Front body of a 63 A, 400 V five-pin cable plug. Distances run from the mouth; angles from the key.

- Socket: shroud 69.5 mm outside, 61.5 mm or more inside, 67 mm deep; key 8 mm wide, out to radius 40.5.
- Five pins on a 36.5 mm circle, 72° apart, loaded from behind. Shanks 8 mm, earth (0°) 10 mm; hexagon barrels 13 and 14 mm across flats, shoulders at 76 mm. Each pulls 55 N forward.
- Terminal cover: rests at 85 mm on the axis, held by a 4.2 × 16 tapping screw.
- Gasket, 3 mm thick, ends at 67 mm.
- Locking ring: bore 104 mm; two opposite lugs, 28° wide, reach in to radius 43.75 and enter from behind. Its lip, 87.1 mm bore, pulls forward at 77 mm.
- Handle: thread 81 × 3, nose at 72 mm, squeezing a 72 × 2.5 O-ring; its shoulder stops against the body's rim at 83.5 mm. A 2.9 mm screw at radius 41.3, standing 3 mm out of that shoulder, must lock it near any angle.
- Outdoors; self-extinguishing; 30,000 a year.

Shroud, flange and contact carrier are one injection moulding in PA6 V0. That saves a joint between carrier and shroud.

Each pin passes a 6 mm boss on the floor, so 9 mm of plastic guides it. A tab 3 mm high meets the hexagon's outer flat and sets its angle at loading. The central post is 9 mm across, with a blind 3.3 mm pilot that doesn't pierce the floor.

The flange is 101 mm across and 10 mm deep, which overlaps the ring's lip. It is cored 7 mm from behind to keep the walls at about 2 to 4 mm. Two notches let the lugs through.

The O-ring groove is 2 mm high once the handle is home, a 20% squeeze. Thirty slots in the threaded rim, 12° apart, put one within 0.1 mm of thread travel, so the thread needs no timing.

The shroud is relieved to 68.6 mm between two bands. The key is full width for 2.5 mm only, backed by a thin web.

The part in build123d (millimetres):

```python
"""Front housing."""

from math import radians, tan
from build123d import *

DRAFT = 0.6
SLOPE = tan(radians(DRAFT))
WALL = 3
PLAY = 0.3
OUTWARD = (Align.MIN, Align.CENTER)
POLES, PIN_CIRCLE_R = 5, 36.5 / 2
PHASE_D = 8
EARTH_D = 10
SHROUD_R, SHROUD_L = 69.5 / 2, 67
MOUTH_R, FLOOR_R = 63.5 / 2, 61.5 / 2
PIN_UNDER = 0.05  # off the diameter, so that the plated pin is not over size
KEY_W, KEY_T, KEY_R = 8, 2.5, 40.5
WAIST_R, WAIST_AT, COLLAR_AT = 34.3, 15.5, 58.5
KEY_WEB = 2.4  # backs the key as far as the waist
FLANGE_R, FLANGE_T = 50.5, 10
NOTCH_TURN, NOTCH_W, NOTCH_FLARE = -28, 29, 36
FLANGE_RIM, POCKET_PITCH, POCKET_ARC = 2.2, 44, 41.5  # the flange is cored from behind
SOCKET_R = 43.25
BODY_THREAD_R = 40.5
BOSS_H, TAB_W, TAB_T, TAB_H = 6, 6, 1.8, 3  # seats of the barrels, each with a tab against a flat
POST_R, POST_H, PILOT_D = 4.5, 15, 3.3  # takes the cover screw
O_RING_GAP = 2
THREAD_DEPTH, GROOVE_W = 1.4, 3.1  # shallow closure threads; the O-ring lies inside their root
GASKET_T = 3
PHASE_AF = 13
EARTH_AF = 14
PIN_PLAY = 0.2
POLE_SIZES = [(EARTH_D, EARTH_AF)] + [(PHASE_D, PHASE_AF)] * (POLES - 1)
NOSE_L = 11.5
LOCK_R = 41.3
LOCK_TURN = 270
LOCK_SLOTS, LOCK_SLOT_W, LOCK_SLOT_L = 30, 3.4, 3.5  # a slot to each 0.1 of the thread's travel
FLOOR_BACK = SHROUD_L + WALL
BARREL_AT = FLOOR_BACK + BOSS_H
HANDLE_AT = FLOOR_BACK + O_RING_GAP
SOCKET_END = HANDLE_AT + NOSE_L
GROOVE_R = BODY_THREAD_R - THREAD_DEPTH
GUIDE_R = SOCKET_R - (SOCKET_END - SHROUD_L) * SLOPE


def section(*corners):
    """A face in the XZ plane through (r, z) corners; a third number rounds that corner."""
    with BuildSketch(Plane.XZ) as face:
        Polygon(*[corner[:2] for corner in corners], align=None)
        for r, z, *radius in corners:
            if radius:
                fillet(face.vertices().sort_by_distance((r, z, 0))[0], *radius)
    return face.sketch


def sectors(inner_r, outer_r, arc, turns):
    """Sectors of a ring, one centred on each of the turns."""
    reach = outer_r + 1
    half = reach * tan(radians(arc / 2))
    with BuildSketch() as faces:
        for turn in turns:
            Polygon((0, 0), (reach, -half), (reach, half), align=None, rotation=turn)
        Circle(outer_r, mode=Mode.INTERSECT)
        Circle(inner_r, mode=Mode.SUBTRACT)
    return faces.sketch


def forward(z):
    """The plane at z that faces the mouth."""
    return Plane((0, 0, z), x_dir=(1, 0, 0), z_dir=(0, 0, -1))


gasket_at, flange_back = SHROUD_L - GASKET_T, SHROUD_L + FLANGE_T
spigot_r, groove_top = GROOVE_R - GROOVE_W, HANDLE_AT - PLAY
notch_x = (SOCKET_R**2 - NOTCH_W**2 / 4) ** 0.5
with BuildPart() as housing:
    # flange, notched for the ring's lugs
    with BuildSketch(Plane.XY.offset(SHROUD_L)):
        Circle(FLANGE_R)
        with PolarLocations(notch_x, 2, NOTCH_TURN):
            Trapezoid(NOTCH_W * (1 + tan(radians(NOTCH_FLARE))), NOTCH_W, 90 - NOTCH_FLARE, rotation=90, mode=Mode.SUBTRACT)
    extrude(amount=FLANGE_T, taper=DRAFT)
    with BuildSketch(forward(flange_back)):
        turns = [side - NOTCH_TURN + k * POCKET_PITCH for side in (90, 270) for k in (-1, 0, 1)]
        add(sectors(SOCKET_R - 1, FLANGE_R - FLANGE_RIM, POCKET_ARC, turns))
    extrude(amount=FLANGE_T - WALL, taper=DRAFT, mode=Mode.SUBTRACT)
    # shroud with the gasket's groove, floor and threaded socket
    revolve(section((0, SHROUD_L), (FLOOR_R, SHROUD_L, 0.8), (MOUTH_R, 0, 0.5), (SHROUD_R - WAIST_AT * SLOPE, 0, 0.8),
                    (SHROUD_R, WAIST_AT), (WAIST_R, WAIST_AT + 0.5), (WAIST_R, COLLAR_AT - 0.5), (SHROUD_R, COLLAR_AT),
                    (SHROUD_R, gasket_at), (WAIST_R, gasket_at), (WAIST_R, SHROUD_L), (SOCKET_R, SHROUD_L),
                    (GUIDE_R, SOCKET_END, 1), (0, SOCKET_END)))
    revolve(section((0, FLOOR_BACK), (spigot_r - 2, FLOOR_BACK, 0.5), (spigot_r - 1.8, BARREL_AT), (spigot_r - 0.2, BARREL_AT),
                    (spigot_r, FLOOR_BACK), (GROOVE_R, FLOOR_BACK), (GROOVE_R, groove_top), (BODY_THREAD_R, groove_top),
                    (BODY_THREAD_R, SOCKET_END), (0, SOCKET_END)), mode=Mode.SUBTRACT)
    # key
    for width, length in ((KEY_W, KEY_T), (KEY_WEB, WAIST_AT)):
        with BuildSketch(forward(length)):
            with Locations((MOUTH_R, 0)):
                SlotOverall(2 * (KEY_R - MOUTH_R), width)
            Circle(MOUTH_R + 1, mode=Mode.SUBTRACT)
        extrude(amount=length, taper=DRAFT)
    # contact carrier
    for place, (d, across_flats) in zip(PolarLocations(PIN_CIRCLE_R, POLES), POLE_SIZES):
        with BuildSketch(Pos(Z=FLOOR_BACK) * place):
            Circle(across_flats / 2)
            Rectangle(across_flats / 2 + TAB_T, TAB_W, align=OUTWARD)
        extrude(amount=BOSS_H + TAB_H, taper=DRAFT)
        with BuildSketch(Pos(Z=BARREL_AT) * place):
            Rectangle(across_flats + PIN_PLAY, across_flats)
        extrude(amount=TAB_H, mode=Mode.SUBTRACT)
        with Locations(Pos(Z=BARREL_AT) * place):
            Hole((d - PIN_UNDER + PIN_PLAY) / 2, BOSS_H + WALL)
    with BuildSketch(Plane.XY.offset(FLOOR_BACK)):
        Circle(POST_R)
    extrude(amount=POST_H, taper=DRAFT)
    with Locations((0, 0, FLOOR_BACK + POST_H)):
        Hole(PILOT_D / 2, POST_H)
    # slots for the lock screw
    with BuildSketch(Plane.XY.offset(SOCKET_END)), PolarLocations(LOCK_R, LOCK_SLOTS, LOCK_TURN):
        Rectangle(2 * WALL, LOCK_SLOT_W)
    extrude(amount=-LOCK_SLOT_L, taper=DRAFT, mode=Mode.SUBTRACT)

result = housing.part
```
